Datum: inner face of a table's lower side beam, at the beam's middle height.
- Job: hold the free top edge of a long sheet panel that stands on this beam, 40 mm above the datum.
- Beam: two 8 mm slots at heights +20 and -20 mm, taking M6 nuts.
- Panel: the underside of its top flange is at height 377 mm, with an M5 nut 20 mm outboard of the datum. The panel's own sheet begins 39 mm outboard, and the bend between sheet and flange, of 5 mm inside radius, 34 mm outboard.
- Keep clear of a running belt, 14 to 30 mm inboard from height 360 mm upward, and of a cable tray that begins 50 mm inboard, at heights 220 to 245 mm.
- Load: someone leaning on the panel; take 100 N level at the top edge.
- Dusty indoor air, out of sight.
- Needed: 800 a year.

The foot has to sit on the beam's inner face and the head 20 mm outboard of it, with a belt and a tray in between. A flat web that leans outward as it rises does this. At the belt's height its edge is 6 mm outboard of the datum, 20 mm from the belt.

It is laser-cut from 4 mm 5052 sheet and folded twice, with 6 mm inside radius. The 70 mm high foot flange takes two M6 screws, one in each slot. The 28 mm wide head flange lies under the panel's flange and takes one M5 screw. All three holes are 22 mm from the web's outer face, clear of the bends.

The web is 33 mm wide where it leaves the foot; there 100 N x 332 mm gives 45 MPa. The foot's upper screw pulls with about 700 N, 20 mm from the web's middle. Over half the foot's height, 35 mm, that gives some 150 MPa where the bend meets the web. In temper H32 this alloy yields at about 190 MPa, so the foot holds, with a fifth to spare.

The model, in CadQuery:

```python
"""Panel stay. Its origin is the datum, with X inboard, Y up and the web's outer face on z = 0. Sizes and hole table are shared with other parts."""

import math
import cadquery as cq

CLEAR = {3: 3.4, 4: 4.5, 5: 5.5, 6: 6.6, 8: 9}
CELL = 40
HALF = CELL / 2
CORES = (-HALF, HALF)
PANEL_T = 1
SIDE_PANEL_H = 338
STAY_T = 4
STAY_BEND = 6
STAY_W = 45
STAY_FOOT = 70
STAY_HEAD = 28
STAY_FLANGE = 33
STAY_SCREW = 22
STAY_H = CELL + SIDE_PANEL_H - PANEL_T  # from the lower beam's middle to the side panel's top flange


def flange(start, inward, run, high, t, radius):
    """A flange with its bend, along the edge of a sheet on z = 0."""
    bend, along = radius + t, (inward[1], -inward[0], 0)
    inner, outer = (bend - r * math.sqrt(0.5) for r in (radius, bend))
    return (
        cq.Workplane(cq.Plane(origin=(*start, 0), xDir=(*inward, 0), normal=along))
        .moveTo(0, bend)
        .lineTo(0, high)
        .lineTo(t, high)
        .lineTo(t, bend)
        .threePointArc((inner, inner), (bend, t))
        .lineTo(bend, 0)
        .threePointArc((outer, outer), (0, bend))
        .close()
        .extrude(run)
    )


# It stands on the lower beam's inner face and holds the side panel's top flange, clear of belt and tray.
bend, foot, head = STAY_BEND + STAY_T, STAY_FOOT / 2, STAY_HEAD / 2
piece = (
    cq.Workplane("XY")
    .polyline([
        (bend, -foot), (STAY_W, -foot), (STAY_W, foot), (head - HALF, STAY_H - 2 * bend), (head - HALF, STAY_H - bend),
        (-head - HALF, STAY_H - bend), (-head - HALF, STAY_H - 2 * bend), (bend, foot + bend),
    ])
    .close()
    .extrude(STAY_T)
    .union(flange((0, foot), (1, 0), STAY_FOOT, STAY_FLANGE, STAY_T, STAY_BEND))
    .union(flange((head - HALF, STAY_H), (0, -1), STAY_HEAD, STAY_FLANGE, STAY_T, STAY_BEND))
)

foot_holes = (
    cq.Workplane("YZ")
    .pushPoints([(c, STAY_SCREW) for c in CORES])
    .circle(CLEAR[6] / 2)
    .extrude(STAY_T)
)
head_hole = (
    cq.Workplane("XZ", origin=(0, STAY_H, 0))
    .center(-HALF, STAY_SCREW)
    .circle(CLEAR[5] / 2)
    .extrude(STAY_T)
)

result = piece.cut(foot_holes).cut(head_hole)
```
